Please design the side rail that keeps a passenger from sliding off the bench of an open electric cart. One goes on each end of the seat box, so we need four a year.

Take the front lower bolt as datum, y to the rear and z up. The rail bolts flat against the box's upright side with M6 bolts at y = 0 and y = 475, each at z = 0 and z = 150. A separate core will fill each foot and take the squeeze of the bolts; allow 25 mm below the lower bolts for it.

The cushion runs from y = −63 to 523, with its top at z = 304. The rail must stand at least 180 mm above the cushion. In a hard turn a passenger leans on its top with 500 N outward. It lives outdoors, and hands and hips slide over it.

A rail that people lean on should have no joints or corners, so I bend it from one steel tube, 28 × 2 mm. Both legs stand upright on their bolts. Between them the tube rises to a single peak over the seat, with its outside at z = 529. That is 225 mm above the cushion.

The peak lies at y = 278, nearer the rear leg, which takes 500 × 278 / 475 = 293 N. From the upper bolt to the top of the tube's centre line is 365 mm, so that leg sees 293 × 0.365 = 107 N m. Through the bolt holes the section modulus is about 0.68 cm³, which gives 157 MPa, under the 235 MPa yield.

All three bends lie in one plane and share a 70 mm radius, 2.5 times the diameter. The bender therefore needs one die and no twist between bends. The four 6.6 mm holes go straight through both walls, across the plane of the bends.

The part in CadQuery (millimetres):

```python
"""Hip rail. y runs to the rear and z up; the front lower bolt, the brief's datum, lies at y = 985, z = 530, and the bends lie in the plane x = 0."""

import cadquery as cq

HIP_D, HIP_WALL, HIP_R, HIP_PATH = 28, 2, 70, [(985, 505), (985, 820), (1270, 1075), (1460, 850), (1460, 505)]
HIP_BOLT_ZS = (530, 680)

HIP_BOLTS = [(HIP_PATH[k][0], z) for k in (0, -1) for z in HIP_BOLT_ZS]

centre = cq.Wire.makePolygon([(0, *p) for p in HIP_PATH]).fillet(HIP_R)

rail = (
    cq.Workplane("XY", origin=(0, *HIP_PATH[0]))
    .circle(HIP_D / 2)
    .circle(HIP_D / 2 - HIP_WALL)
    .sweep(centre)
)
holes = cq.Workplane("YZ").pushPoints(HIP_BOLTS).circle(6.6 / 2).extrude(HIP_D, both=True)

result = rail.cut(holes)
```
